Five small belt pulleys on a robot arm each need an outer guide that keeps the belt on and holds the pulley on its shaft.

Datum: the pulley's outer end face. The toothed part is 37 mm across, and the back of the running belt is 40.5 mm across. The pulley's bore is 14 mm on three of them and 12 mm on two, with a small chamfer and a keyway. The shaft ends 3 mm inside the face on the first kind and 1 mm on the second.

An M5 x 12 button-head screw, head 9.5 mm across and 2.75 high, goes into the shaft's end and pulls on your part. It needs at least 6 mm of thread. The next wall is 7 mm beyond the face.

Speeds run to 4,700 rpm, in a dry, closed room. We build 400 arms a year, so 2,000 pieces.

One piece should serve both bores, so it is a plain disc with a 5.5 mm hole for the screw.

The screw's head is 9.5 mm across and pulls over a bore of up to 14 mm, so the disc bridges a hole and is bent like a small plate. That calls for strong sheet. I take 2 mm of 301 spring steel, which needs no plating. Laser cutting gives the outline and hole with no tool to pay for.

The outside is 42 mm, which stands 0.75 mm above the back of the belt, enough to stop it wandering off.

Thickness is also limited by the screw: 12 - 2 - 3 leaves 7 mm of thread in the deeper shaft. Disc and head together stand 4.75 mm out, so 2.25 mm stays free to the wall.

CAD program (FreeCAD, mm):

```python
"""Pulley flange."""

import FreeCAD as App
import Part
from FreeCAD import Vector

CLEARANCE = {3: 3.4, 4: 4.5, 5: 5.5, 6: 6.6, 8: 9, 10: 11, 14: 16}
PULLEY_FLANGE_D = 42
PULLEY_FLANGE = 2
outside = PULLEY_FLANGE_D
inside = CLEARANCE[5]
high = PULLEY_FLANGE

part = Part.makeCylinder(outside / 2, high)
part = part.cut(Part.makeCylinder(inside / 2, high))

result = part
Part.show(result)
```
